Inside a robot's wrist joint, eight wires in a bundle of about 5 mm pass through a hollow motor shaft that turns at up to 800 rpm. A liner must keep them off it. The liner turns with the joint's output and also carries the output encoder's magnet.

Distances run from the output face inward:
- 0 to 14.5 mm: bonded into the output ring's bore of 10.04 mm, flush with the face.
- 36 to 89 mm: inside the motor shaft, bore 11 mm, which it must never touch.
- 100 to 104 mm: the ring magnet, bore 10.04 mm, bonded on, flush with the liner's end.

The wires twist through 220° as the joint moves, so the ends must not cut them. The liner must not disturb the magnet's field. The place is dry and greasy. Forty are needed a year.

Both bonded bores call for 10 mm outside, and that is a stock size: drawn 6061 tube, 10 × 1 mm. It is sawn to 104 mm and deburred, with no other machining. Ordinary drawn tube can be about 0.08 mm over or under size, though, which is too thick for the 10.04 mm bores or too loose in them. So the tube must be ordered at 9.98 to 10.02 mm outside, ground if need be, and each length gauged before it is sawn. Aluminium doesn't disturb the encoder's magnet.

The 1 mm wall leaves an 8 mm bore, so a 5 mm bundle has room to twist. Deburring matters most at the ends, where the wires bend over the edge.

The tube is held only in the output ring. At 9.98 mm outside, the bond's 0.06 mm of play over 14.5 mm could tilt it by 0.06 / 14.5. At the far end of the motor shaft, 82 mm from the ring's middle, that is 0.34 mm. A tube 0.08 mm under size would have 0.12 mm of play and move 0.68 mm there, so it would touch. The gap to the shaft is 0.5 mm all round, so a gauged tube stays clear without a second bearing.

The part in CadQuery (millimetres):

```python
"""Cable tube 20.

z = 0 is the joint's seat on its link. The output face lies at z = 62, and inward is -z.
"""

import cadquery as cq

TUBE_END = -42
OUT = 62
TUBE_D = 10
TUBE_WALL = 1


def ring(bore, outside, high, low=0):
    return (
        cq.Workplane("XY", origin=(0, 0, low))
        .circle(outside / 2)
        .circle(bore / 2)
        .extrude(high - low)
    )


result = ring(TUBE_D - 2 * TUBE_WALL, TUBE_D, OUT, TUBE_END)
```
